Between the two side plates of a subsea arm's joint, 157.5 mm apart, a cross-piece must carry whatever comes next, a forearm or a tool, on a face to ISO 9409-1-50-4-M6: 31.5 mm pilot, four M6 on a 50 mm circle and a 6 mm pin 25 mm from the centre. Only one side plate is driven, so up to 280 N m twists the piece from that end to its middle; measured from the tool face and its centre, each plate has 6.6 mm holes 14 and 34 mm back, 42 mm above and below. A zinc anode 40 mm across, held by one M6 screw, needs a place on the back, in sea water, and four pieces a year are wanted.

The tool face wants a thick plate, and the side plates want depth for two rows of screws. A U section gives both, and it is milled from solid bar: 100 mm high, 45 mm deep and 157.5 mm long, with 16 mm walls.

An open section is weak in twist, which is why the walls are thick. At the pilot hole 280 N m makes about 26 MPa, and the middle turns by roughly a quarter of a degree. The flanges also take four M6 threads in each end without crowding.

The pilot is milled through the back, and the four M6 threads go through too. The pin's hole is blind, 8 mm deep. Inside, 52 mm to one side of the centre, an M6 thread holds the anode between the flanges, where it clears the pilot and is sheltered from knocks.

The part in FreeCAD (millimetres):

```python
"""Cheek channel. Joins two cheeks. Its back, at z = 0, carries the forearm's socket at the elbow and is the tool face at the wrist."""

import math
import FreeCAD as App
import Part
from FreeCAD import Vector

PITCH = {3: 0.5, 4: 0.7, 5: 0.8, 6: 1, 8: 1.25, 10: 1.5, 12: 1.75, 16: 2}
REAMED = 0.01  # a dowel's hole is so much over where it slides in, and under where it is pressed
PIN_D = 6
RUN_GAP = 2
CHEEK_R = 50
CHANNEL_H, CHANNEL_WALL, CHANNEL_SCREWS = 45, 16, (14, 34)
CHANNEL_ANODE = (52, 0)
TOOL_PCD, TOOL_PILOT = 50, 31.5  # ISO 9409-1-50-4-M6, with its 6 H7 pin hole
TOOL_PIN, TOOL_PIN_OUT = (TOOL_PCD / 2, 0), 6
STANDOFF = 8
BULKHEAD = 10
REAR_T = 6


class Actuator:
    """The sizes of one oil-filled rotary actuator, and the levels that follow from them."""

    def __init__(self, depth, face, room, winding, brake_l):
        self.winding_top = -depth - 1.5
        self.wall_top = self.winding_top - winding - 1.5
        self.wall_low = self.wall_top - BULKHEAD
        self.brake_low = self.wall_low - brake_l
        self.board_z = self.brake_low - STANDOFF
        self.end = self.board_z - room
        self.rear = self.end - REAR_T
        self.width = face - self.rear


TIP = Actuator(depth=28, face=49, room=10.5, winding=24, brake_l=15)
TIP_SPAN = TIP.width + 2 * RUN_GAP
UP = (0, 0, 1)
DOWN = (0, 0, -1)
BOTH = (-1, 1)


def polar(r, angle):
    return r * math.cos(math.radians(angle)), r * math.sin(math.radians(angle))


def circle(d, count, start=0):
    return [polar(d / 2, start + 360 * k / count) for k in range(count)]


def level(spots, z):
    return [(x, y, z) for x, y in spots]


def drill(spots, out, d, depth):
    """Holes into a face that looks along out."""
    return [Part.makeCylinder(d / 2, depth, Vector(*spot), -Vector(*out)) for spot in spots]


def tap(spots, out, m, engaged):
    """Blind threads, with run-out beyond the screw's tip."""
    return drill(spots, out, m, math.ceil(engaged + 3.5 * PITCH[m]))


def channel_screws(x, y):
    return [(x - back, y + j * (CHEEK_R - CHANNEL_WALL / 2)) for j in BOTH for back in CHANNEL_SCREWS]


channel = Part.makeBox(TIP_SPAN, 2 * CHEEK_R, CHANNEL_H, Vector(-TIP_SPAN / 2, -CHEEK_R, 0))
inner = CHEEK_R - CHANNEL_WALL
channel = channel.cut(Part.makeBox(TIP_SPAN, 2 * inner, CHANNEL_H, Vector(-TIP_SPAN / 2, -inner, CHANNEL_WALL)))

holes = drill([(0, 0, 0)], DOWN, TOOL_PILOT, CHANNEL_WALL)
holes += drill(level(circle(TOOL_PCD, 4, 45), 0), DOWN, 6, CHANNEL_WALL)
holes += tap([(*CHANNEL_ANODE, CHANNEL_WALL)], UP, 6, 9.5)
holes += drill([(*TOOL_PIN, 0)], DOWN, PIN_D + REAMED, TOOL_PIN_OUT + 2)
for i in BOTH:
    holes += tap([(i * TIP_SPAN / 2, y, -x) for x, y in channel_screws(0, 0)], (i, 0, 0), 6, 13)

result = channel.cut(holes)
Part.show(result)
```
